Inside each leg of a walking toy robot a strut keeps the foot nearly level while the leg swings. 400,000 a year; it rocks a few degrees, once per step cycle, greased.

Its upper end turns on a fixed 3 mm steel shaft that ends 5 mm outboard of the strut's plane. Its lower end turns on a 3 mm steel pin between two bosses in the foot, 25.0 mm apart and centred on the same plane. The two axes are parallel and 117.67 mm apart. Nothing else guides it sideways. Screw posts in the shin come within about 4 mm of the line between the axes as the leg swings.

The ankle is 14 mm ahead of the lower pin. The robot's weight, 6.4 N, can rest wholly on the toe, 33 mm ahead of the ankle, or on the heel roller, 33.4 mm behind it, so the strut is both pulled and pushed.

With all the weight on the heel roller, the strut is pushed with 6.4 N × 33.4/14 = 15 N; on the toe it is pulled about as hard. Buckling decides the section. A bar 4 mm wide and 3.8 thick has about 18 mm⁴, and in acetal (2,700 MPa) buckles at π² × 2,700 × 18/117.67² = 35 N, a little over twice the load. It also stays clear of the screw posts.

Acetal runs on steel with little wear, so the eyes need no bushes. Their bores are 3.15 mm and straight over the middle 3 mm, then open toward both ends for draft and easy entry.

The lower eye is 24.4 mm long and nearly fills the 25 mm between the foot's bosses. That keeps the strut upright, and so the upper eye needs no washer or clip; it is 12 mm long. The piece is symmetrical about its middle plane, so it fits both legs, with either face outward.

The model, in FreeCAD:

```python
"""Rear strut. Its long hub fills the room between the foot's bosses, and so keeps it upright."""

import math

import FreeCAD as App
import Part
from FreeCAD import Vector

PIN_DRAFT = 0.6
RUNNING = 0.15

STRUT_LENGTH = 117.67
STRUT_BOSS_X = 12.5
LEG_SHAFT = 3.0


def rect(x0, x1, y0, y1, z=0.0, inset=0.0):
    """A closed rectangular wire at height z, moved in by inset."""
    x0, x1, y0, y1 = x0 + inset, x1 - inset, y0 + inset, y1 - inset
    return Part.makePolygon([Vector(x0, y0, z), Vector(x1, y0, z), Vector(x1, y1, z), Vector(x0, y1, z), Vector(x0, y0, z)])


def taper(height, draft):
    return abs(height) * math.tan(math.radians(draft))


def pad(x0, x1, y0, y1, z0, z1, draft):
    """A drafted block that narrows from z0 to z1."""
    return Part.makeLoft([rect(x0, x1, y0, y1, z0), rect(x0, x1, y0, y1, z1, taper(z1 - z0, draft))], True, True)


def peg(x, y, d, z0, z1, draft=PIN_DRAFT):
    """A round pin, d across at z0, that narrows toward z1."""
    return Part.makeCone(d / 2, d / 2 - taper(z1 - z0, draft), abs(z1 - z0), Vector(x, y, z0), Vector(0, 0, z1 - z0))


def bore(x, y, d, z0, z1, land, lead):
    """A bore that is d across and straight over its land. Draft and a chamfer lead in from each end."""
    ends = []
    for z, edge, out in zip((z0, z1), land, (-1, 1)):
        mouth = d / 2 + taper(z - edge, PIN_DRAFT)
        ends.append([(0, z + out * 0.2), (mouth + lead + 0.2, z + out * 0.2), (mouth, z - out * lead), (d / 2, edge)])
    points = [Vector(x + r, y, z) for r, z in ends[0] + ends[1][::-1]]
    section = Part.Face(Part.makePolygon(points + points[:1]))
    return section.revolve(Vector(x, y, 0), Vector(0, 0, 1), 360)


hubs = (0, 6), (STRUT_LENGTH, STRUT_BOSS_X - 0.3)
solids = [pad(0, STRUT_LENGTH, -2, 2, 0, s * 1.9, draft=2) for s in (1, -1)]
solids += [peg(x, 0, 5.9, 0, s * half) for x, half in hubs for s in (1, -1)]
part = solids[0].multiFuse(solids[1:]).removeSplitter()
for x, half in hubs:
    part = part.cut(bore(x, 0, LEG_SHAFT + RUNNING, -half, half, (-1.5, 1.5), 0.4))

result = part.removeSplitter()
Part.show(result)
```
